The measuring head of our roughness tester hangs from a moving carriage and rests on the work through a skid. I need the part that joins head and carriage. It must let the head tilt up and down without play, hold it straight sideways, and press the skid down with about 0.3 N, of which the head's weight gives 0.07.

Head and carriage each offer a flat seat 4.25 mm long and at least 8 wide, clamped over that length. Measured from the shoulder at the head's end, the opposite shoulder on the carriage is at 12.5. M1.6 screws go in pairs at 2.125 and 10.375, each 1.9 either side of the centreline. The skid is 41.25 mm from the middle.

Free, the two seats lie in one plane. Setting the instrument down lifts the skid by 1.2 mm, a tilt of 1.67°. A knock can tilt the head 3.3°. Some coolant mist gets in. Quantity is 2,000 a year.

A hinge pin would need clearance, and clearance would show in the readings. A flat leaf bends without play, supplies the force itself and is very stiff sideways. Phosphor bronze is a good spring and stands coolant. The leaf is laser-cut from flat sheet and has no bends.

It is 12.5 x 7.6 mm and 0.3 thick. Its square ends butt on the two shoulders, which line up the head. Between the clamps 4 mm is free to bend.

A plain leaf of this size would press with about 0.33 N, or 0.4 with the head's weight. A 3.2 mm hole in the middle softens it to 9.6 N·mm at 1.67°, so 0.23 N at the skid (9.6 / 41.25) and 0.3 in all.

The hole leaves 4.4 mm of width. At 3.3° the moment is about 19 N·mm, which gives just under 290 MPa there (19 over 4.4 x 0.3² / 6). Hard phosphor bronze carries that.

CAD program (OpenSCAD, mm):

```openscad
// Leaf spring. The origin is the middle of its lower face, 6.25 from the shoulder at the head's end.
// SUPPORT_END (that shoulder), LEAF_END and LEAF_SCREWS_X count from the skid.

$fn = 96;

MARKS_X = [-30, -18.5, -16];
SKID_X = -20.5;
STROKE = 12.5;
OVERRUN = 0.75;
LEFT_END = MARKS_X[0] - SKID_X - OVERRUN;
RIGHT_END = LEFT_END + STROKE + 2 * OVERRUN;
FRAME_X = 36;
FRAME_WALL = 4;
CARRIAGE_X = FRAME_X - FRAME_WALL - RIGHT_END;  // its right face
FOOT_L = 5.5;
SUPPORT_END = 35;
LEAF_T = 0.3;
LEAF_W = 7.6;
LEAF_HOLE = 3.2;
CLAMP_L = 4.25;
LEAF_SCREW_Y = 1.9;
LEAF_END = CARRIAGE_X - SKID_X - FOOT_L + CLAMP_L;  // the leaf's ends butt on shoulders, which square the pickup
LEAF_SCREWS_X = [SUPPORT_END + CLAMP_L / 2, LEAF_END - CLAMP_L / 2];
LEAF_SPAN = LEAF_SCREWS_X[1] - LEAF_SCREWS_X[0];
eps = 0.01;

module leaf_plate(length, thickness, rows) {
    linear_extrude(thickness)
        difference() {
            offset(r = 0.5)
                square([length - 2 * 0.5, LEAF_W - 2 * 0.5], center = true);
            for (i = [0 : rows - 1], y = [-LEAF_SCREW_Y, LEAF_SCREW_Y])
                translate([(i - (rows - 1) / 2) * LEAF_SPAN, y])
                    circle(0.9);
        }
}

difference() {
    leaf_plate(LEAF_SPAN + CLAMP_L, LEAF_T, 2);
    translate([0, 0, -eps])
        cylinder(h = LEAF_T + 2 * eps, r = LEAF_HOLE / 2);
}
```
